This is the lower of two plates, 22 mm apart, that hold the four booms of a drone for a dry hall; one is needed a year. The booms lie at 45° to the nose line in clamps 68 and 116 mm from the centre, each with two M3 screws 24 mm apart, and each boom is lifted with 44 N at 400 mm. On top lie eight speed controllers, 46 x 24 x 8 mm, centred 93 mm out and 34 mm either side of each boom, whose supply leads go down outboard; a power board hangs on four M3 screws 52 mm out, fore, aft and abeam; eight arch tails, 14 x 3 mm, pass through every 45° from the nose line, 135 mm out and 11 mm aside; two M3 screws sit 133 mm to one side, 28 mm fore and aft; and propeller tips pass 197 mm from the centre.

The plate works as one skin of a sandwich. A boom's 44 N, 284 mm beyond the outer clamp, puts 44 x 284 / 48 = 260 N on the inner clamp and 304 N on the outer one, and the two skins share these loads through the clamp screws. So 2 mm of phenolic laminate is enough, and it can be routed from sheet without tooling.

The outline is an octagon, 153 mm to its corners before they are rounded, with corners over the booms. It holds the arch slots and stays well inside the propeller tips. The arch slots are 3.3 mm wide for 3 mm tails, and 2.4 mm longer than the tails for the router's round ends.

Each speed controller gets a pair of small slots for a cable tie, and a 9 x 16 mm window outboard for its leads. Larger windows between the clamps and between the booms pass leads and save weight where no screw needs the material.

The part in FreeCAD (millimetres):

```python
"""Lower plate."""

from math import cos, radians, sin

import FreeCAD as App
import Part
from FreeCAD import Vector

CLEAR = {2: 2.2, 2.5: 2.7, 3: 3.4}
PLATE, THICK_PLATE = 2, 3
SLOT_PLAY, RELIEF_R = 0.3, 1.2  # round a tab in its slot; the router's relief beside a tab
CLAMP_BOLTS = 24
BOOM_ANGLES = (135, 225, 315, 45)  # the two front booms first
ROOT_CLAMPS = (68, 116)
BODY_R = 153
WINDOW_R, WINDOW = 76, (14, 28)  # lead windows between the booms
ESC, ESC_AT = (46, 24, 8), (93, 34)  # along and beside a boom
ESC_SLOT_X = 126
ARCHES, ARCH_OFFSET = 8, 11
TAIL_R = 135
TAIL_W = 14
POWER_HOLE_R = 52
BLOCK_X = 28
BLOCK_Y = 133
TIE_T = 1


def polar(r, angle):
    return r * cos(radians(angle)), r * sin(radians(angle))


def circle_of(diameter, count=4, start=45):
    return [polar(diameter / 2, start + 360 * k / count) for k in range(count)]


def around(shapes, angles):
    return [s.rotated(Vector(0, 0, 0), Vector(0, 0, 1), angle) for angle in angles for s in shapes]


def round_corners(solid, radius):
    return solid.makeFillet(radius, [e for e in solid.Edges if e.BoundBox.ZLength > PLATE / 2])


def holes(points, diameter):
    return [Part.makeCylinder(diameter / 2, PLATE, Vector(x, y, 0)) for x, y in points]


def windows(points, length, width, radius):
    return [
        round_corners(Part.makeBox(length, width, PLATE, Vector(x - length / 2, y - width / 2, 0)), radius)
        for x, y in points
    ]


def tab_slot(points, width):
    r = (THICK_PLATE + SLOT_PLAY) / 2
    end = width / 2 + RELIEF_R
    h = end - r
    slots = []
    for x, y in points:
        a, b = Vector(x - h, y - r, 0), Vector(x + h, y - r, 0)
        c, d = Vector(x + h, y + r, 0), Vector(x - h, y + r, 0)
        wire = Part.Wire([
            Part.LineSegment(a, b).toShape(),
            Part.Arc(b, Vector(x + end, y, 0), c).toShape(),
            Part.LineSegment(c, d).toShape(),
            Part.Arc(d, Vector(x - end, y, 0), a).toShape(),
        ])
        slots.append(Part.Face(wire).extrude(Vector(0, 0, PLATE)))
    return slots


def centre_outline():
    corners = [Vector(x, y, 0) for x, y in circle_of(2 * BODY_R, ARCHES, 0)]
    outline = Part.Face(Part.makePolygon(corners + corners[:1])).extrude(Vector(0, 0, PLATE))
    outline = round_corners(outline, 20)
    cuts = holes([(0, 0)], 2 * 18)
    cuts += around(
        holes([(x, side * CLAMP_BOLTS / 2) for x in ROOT_CLAMPS for side in (1, -1)], CLEAR[3])
        + windows([(sum(ROOT_CLAMPS) / 2, 0)], 32, 22, 6),
        BOOM_ANGLES,
    )
    cuts += around(
        windows([(WINDOW_R, 0)], *WINDOW, 4) + windows([(112, 0)], 16, 44, 6),
        (0, 90, 180, 270),
    )
    cuts += around(tab_slot([(TAIL_R, ARCH_OFFSET)], TAIL_W), [360 * k / ARCHES for k in range(ARCHES)])
    cuts += holes([(side * BLOCK_X, -BLOCK_Y) for side in (1, -1)], CLEAR[3])
    return outline.cut(cuts)


cuts = holes(circle_of(2 * POWER_HOLE_R, 4, 0), CLEAR[3])
cuts += around(
    windows([(ESC_SLOT_X - 1, side * ESC_AT[1]) for side in (1, -1)], 9, 16, 3)
    + windows([(ESC_AT[0], side * (ESC_AT[1] + edge * (ESC[1] + TIE_T) / 2)) for side in (1, -1) for edge in (1, -1)], 7, 3, 1.2),
    BOOM_ANGLES,
)
plate = centre_outline().cut(cuts)

result = plate
Part.show(result)
```
